Top of a sail pack that rises out of a round case. Datum: axis and the case's rim (z = 0, up positive); mm.

- Case: bore 107. The lid's top is level with the rim.
- Lifting tube: outside 37.9, bore 26, end at z -4, M2.5 threads at (±14.5, ±6.8). The two tubes that slide inside it end higher, at z -3.5; the wider is 25.8 across.
- Film spool round the tube: its bush has a 46 mm flange with its top at z -5.4. It must turn freely but not climb. The film's top is at z -5.
- Cord guide on the axis: 9.04 mm shank, pressed into the lid, 11 mm collar resting on the lid. Cords pull it down with up to 148 N.
- Lift spring, 11 across, pushes up from below with 26 N, its end at z -3.
- Top cover: M2 screws at (-38.5, 14), (26.5, 14), (-31.5, -22.5), (21.5, -22.5), (-13.5, -2), (-13.5, 13).
- At launch the pack pushes up against it with 59 N. Once the cords are cut, the spring lifts the whole pack by it.
- Two a year.

Cords, spring and pack all meet in this disc, so it is 7075, milled, 3 mm thick. That is also enough thread for the M2 cover screws, which go right through.

At 106 mm it clears the case by 0.5 all round, so it can't bind and the case can vent.

Underneath, a 44 mm boss does two jobs. A 1 mm deep recess, 37.95 across, fits over the tube's end and centres the lid. The boss's rim goes down to z -5 and leaves the bush 0.4 of end play. A 27 mm opening inside the boss lets the spring bear on the flat of the lid, and clears the wider inner tube by 0.6 all round.

The centre hole is 9 mm, so the guide's collar carries the cords' pull on the surface and no fit has to.

Four countersunk M2.5 screws join lid and tube. When the spring lifts the pack they see 26/(4 × 3.4) = 1.9 MPa, and their heads stay flush under the cover.

The part in CadQuery (millimetres):

```python
"""Lid. Here z = 0 is the underside of its disc, so the case's rim is at z = 3."""

import cadquery as cq

CLEAR = {2: 2.4, 2.5: 2.9, 3: 3.4}
SUNK_HEAD = 2.24  # ISO 10642: head over thread
LEAD_IN = 0.3
PLAY = 0.1
EDGE = 0.3
LID_D, LID_T = 106, 3
LID_SCREWS = [(x, y) for x in (-14.5, 14.5) for y in (-6.8, 6.8)]
LID_BOSS_D, LID_BOSS_H, LID_PILOT, LID_RECESS = 44, 2, 1, 27
COVER_SCREWS = [(-38.5, 14), (26.5, 14), (-31.5, -22.5), (21.5, -22.5)]
INSET_X = -13.5
INSET_SCREW_Y = (-2, 13)
CAP_D = 9
JOURNAL_D = 38


def sunk(d):
    """Hole and countersink diameter for an ISO 10642 screw."""
    return dict(diameter=CLEAR[d], cskDiameter=SUNK_HEAD * d, cskAngle=90)


INSET_SCREWS = [(INSET_X, y) for y in INSET_SCREW_Y]
JOURNAL_R = (JOURNAL_D - PLAY) / 2
LID_PILOT_D = 2 * JOURNAL_R + 0.05

lid = cq.Workplane("XY").circle(LID_D / 2).extrude(LID_T).edges("%CIRCLE").chamfer(EDGE)

# boss that centres it on the lifting tube and keeps the spool down
boss = (
    cq.Workplane("XY")
    .circle(LID_BOSS_D / 2)
    .circle(LID_RECESS / 2)
    .extrude(-LID_BOSS_H)
    .cut(cq.Workplane("XY", origin=(0, 0, -LID_BOSS_H)).circle(LID_PILOT_D / 2).extrude(LID_PILOT))
    .faces("<Z")
    .edges()
    .chamfer(LEAD_IN)
)

lid = (
    lid.union(boss)
    .copyWorkplane(cq.Workplane("XY", origin=(0, 0, LID_T)))
    .pushPoints([(0, 0)])
    .cskHole(CAP_D, CAP_D + 2 * LEAD_IN, 90)
    .pushPoints(COVER_SCREWS + INSET_SCREWS)
    .hole(2)
    .pushPoints(LID_SCREWS)
    .cskHole(**sunk(2.5))
)

result = lid
```
